Job: the coolant connection of a heat exchanger, one on each end, 40,000 a year.

Outer side: a G3/4 union nut to ISO 228 that seals with a flat washer on the port's end. The nut must be able to run on 12 mm.

Inner side, measured from the cover's outer face: an 18 mm hole through a cover that is 1.5 mm thick at one end of the unit and 4 mm at the other. Behind the thin cover, between 1.55 and 1.85 mm deep, lies a sheet with an 18 mm hole that the port must centre. Allow 0.05 mm for joint filler under the port. A 19 mm gallery follows.

It passes 3.6 m³/h of water or glycol at up to 120 °C. It holds 12 bar at test and takes 15 Nm from a spanner or a pulling hose. It may stand up to 25 mm off the cover.

The port is a round part with a standard thread, so it is turned from 304 bar, which suits the coolant and brazes to a stainless cover.

The 27.5 mm collar is the seal: its flat underside is brazed to the cover. Under 15 Nm of bending that ring sees only about 9 MPa.

Below it a 17.8 mm spigot centres the port. It is 2.4 mm long, so after the filler it ends 0.5 mm past the thin sheet, and its 0.3 mm chamfer lies clear of the sheet. In the 4 mm cover the same spigot simply ends inside the hole.

The bore is 19 mm at the nut and narrows to 16 mm, because the spigot needs some wall: (17.8 − 16) / 2 = 0.9 mm. The flow reaches 5.0 m/s there, the price of the 18 mm hole.

A 2 mm relief groove between thread and collar lets the nut run on 12.5 mm. At the groove 2.45 mm of wall remains. The end is left flat for the washer.

CAD program (build123d, mm):

```python
"""Large port. Z = 0 is the collar's underside, 0.05 mm of filler off the cover's outer face; +Z points out to the nut."""

from build123d import *

SHEET = 0.3
COVER = 1.5
LARGE_SEAT = 18
BRAZE_GAP = 0.1  # round a spigot in its punched hole; the flat of the collar seals
LARGE_D, LARGE_PITCH, LARGE_BORE, LARGE_COLLAR = 26.44, 1.814, 19, 27.5  # ISO 228 G3/4 A
PORT_H, COLLAR_H = 14, 1.5
LEAD_IN, UNDERCUT = 0.65, 0.7  # of a thread, in pitches
RELIEF_H, EDGE = 2, 0.3
LARGE_THROAT = 16  # the bore inside the spigot
LARGE_SPIGOT = COVER + 2 * SHEET + EDGE  # reaches through the thin cover and centres the sheet behind it
UP, DOWN = (Align.CENTER, Align.CENTER, Align.MIN), (Align.CENTER, Align.CENTER, Align.MAX)
d = LARGE_D
pitch = LARGE_PITCH
bore = LARGE_BORE
throat = LARGE_THROAT
collar = LARGE_COLLAR
seat = LARGE_SEAT
spigot = LARGE_SPIGOT

with BuildPart() as nipple:
    with Locations((0, 0, PORT_H)):
        Cylinder(d / 2, PORT_H - COLLAR_H - RELIEF_H, align=DOWN)
    chamfer(nipple.edges().sort_by(Axis.Z)[-1], LEAD_IN * pitch)
    Cylinder(d / 2 - UNDERCUT * pitch, COLLAR_H + RELIEF_H, align=UP)  # lets a nut run on to the collar
    Cylinder(collar / 2, COLLAR_H, align=UP)
    Cylinder(seat / 2 - BRAZE_GAP, spigot, align=DOWN)
    chamfer(nipple.edges().sort_by(Axis.Z)[0], EDGE)
    with BuildSketch(Plane.XZ):
        Polygon((0, -spigot), (throat / 2, -spigot), (throat / 2, COLLAR_H), (bore / 2, COLLAR_H + RELIEF_H),
                (bore / 2, PORT_H - EDGE), (bore / 2 + EDGE, PORT_H), (0, PORT_H), align=None)
    revolve(axis=Axis.Z, mode=Mode.SUBTRACT)

result = nipple.part
```
